This part hangs a fighting robot's two hips from its waist plate; one stands in front of the robot's mid-plane, and the same part turned round stands behind, 600 a year in all. Measured from the waist plate's upper face and the centreline, the hip servos' discs (20 mm across, M2 threads on a 14 mm circle, M3 screw in the centre) lie 34 mm to each side and 51.5 mm down, facing outward 26 mm from the mid-plane; the plate has M2 bolt holes 26.5 mm to each side, 10.5 and 19 mm from the mid-plane. It is 60 mm wide and ends 24.5 mm from the mid-plane, but for a tongue 21 mm wide that runs 31 mm forward over the waist servo. The waist servo, 20 mm wide and reaching 41.5 mm down, sticks out 30.5 mm forward, and each front hip disc can put in 2.9 N m about its axis, indoors, with frequent falls.

The hips need a stiff upright plate, and the waist needs something flat to bolt to, so one piece of 1.5 mm 5052-H32 is laser cut and folded into both. Two flanges, each 18.5 mm wide, lie on the waist plate and stop 0.5 mm short of the mid-plane, leaving room for the opposite half.

The servo passes through a window 23 mm wide, with 1.5 mm free at each side and 0.5 mm below. It is open at the top for the plate's tongue, which has 1 mm free at each side. The rear position doesn't need the window, but one shape then serves both. A 7 mm bridge under it ties left to right.

The column beside the window is 18.5 mm wide. At stall it sees 2,900 / (1.5 × 18.5² / 6) = 34 MPa, against a yield near 190. Each lobe is cut off 7.5 mm below the hip axis, so it has seven of the disc's eight holes; the four diagonal ones suffice for the screws.

The model, in CadQuery:

```python
"""Pelvis half. Serves in front and behind. y is the height from its top, which lies 1.5 over the waist plate's upper face; z runs from its outer face toward the mid-plane; the waist servo's far end stands out through the window."""

from math import cos, radians, sin
import cadquery as cq

T = 1.5
SETBACK = 2 * T  # from a square corner to the start of its bend
M2_CLEAR = 2.2
HORN_PCD = 14
HORN_HOLES = 8
HORN_FACE = 26  # faces of the hip discs (horn in front, idler behind), from the mid-plane
HORN_WINDOW = 8
SPAN = HORN_FACE + T  # from the mid-plane to the plate's outer face
HIP_X = 34
PELVIS_W, PELVIS_DROP, PELVIS_FLARE, PELVIS_CROTCH, PELVIS_LOBE = 60, 53, 27.5, 50.5, 9.5  # heights from its top
PELVIS_WINDOW_W, PELVIS_WINDOW_H, PELVIS_H = 23, 43.5, 60.5
PELVIS_FLANGE, PELVIS_BOLT_X, PELVIS_BOLT_Y = 27, 26.5, (10.5, 19)

ALL_ROUND = range(0, 360, 360 // HORN_HOLES)


def around_hip(r, angle):
    return (HIP_X + r * cos(radians(angle)), -PELVIS_DROP + r * sin(radians(angle)))


def horn_holes(angles=ALL_ROUND):
    """Mates with a round 25T horn: eight holes and the window for the centre screw."""
    screws = (
        cq.Workplane("XY")
        .pushPoints([around_hip(HORN_PCD / 2, a) for a in angles])
        .circle(M2_CLEAR / 2)
        .extrude(T)
    )
    centre = cq.Workplane("XY").center(HIP_X, -PELVIS_DROP).circle(HORN_WINDOW / 2).extrude(T)
    return screws.union(centre)


half, window = PELVIS_W / 2, PELVIS_WINDOW_W / 2
hip = (HIP_X, -PELVIS_DROP)
flare, arch = (around_hip(PELVIS_LOBE, a) for a in (30, 243))  # where the edges leave a lobe

opening = (
    cq.Workplane("XY")
    .center(0, -PELVIS_WINDOW_H / 2)
    .rect(PELVIS_WINDOW_W, PELVIS_WINDOW_H)
    .extrude(T)
    .edges("|Z")
    .fillet(1)
)
plate = (
    cq.Workplane("XY")
    .polyline([
        (0, -SETBACK), (half, -SETBACK), (half, -PELVIS_FLARE), flare,
        hip, arch, (window, -PELVIS_CROTCH), (0, -PELVIS_CROTCH),
    ])
    .close()
    .extrude(T)
    .edges(cq.selectors.NearestToPointSelector((half, -PELVIS_FLARE, T / 2)))
    .fillet(10)
    .edges(cq.selectors.NearestToPointSelector((window, -PELVIS_CROTCH, T / 2)))
    .fillet(10)
    .union(cq.Workplane("XY").center(*hip).circle(PELVIS_LOBE).extrude(T))
    .intersect(cq.Workplane("XY", origin=(0, -PELVIS_H, 0)).box(PELVIS_W, PELVIS_H, T, centered=False))
    .cut(horn_holes([a for a in ALL_ROUND if a != 270]))
    .cut(opening)
)

# the bend and its flange, with the two free corners rounded
s = sin(radians(45))
bolts = (
    cq.Workplane("XZ")
    .pushPoints([(PELVIS_BOLT_X, SPAN - y) for y in PELVIS_BOLT_Y])
    .circle(M2_CLEAR / 2)
    .extrude(T)
)
flange = (
    cq.Workplane("YZ", origin=(window, 0, 0))
    .moveTo(-SETBACK, 0)
    .threePointArc((-SETBACK + 2 * T * s, SETBACK - 2 * T * s), (0, SETBACK))
    .lineTo(0, PELVIS_FLANGE)
    .lineTo(-T, PELVIS_FLANGE)
    .lineTo(-T, SETBACK)
    .threePointArc((-SETBACK + T * s, SETBACK - T * s), (-SETBACK, T))
    .close()
    .extrude(half - window)
    .edges("|Y and >Z")
    .fillet(2)
    .cut(bolts)
)

result = plate.union(flange).mirror("YZ", union=True)
```
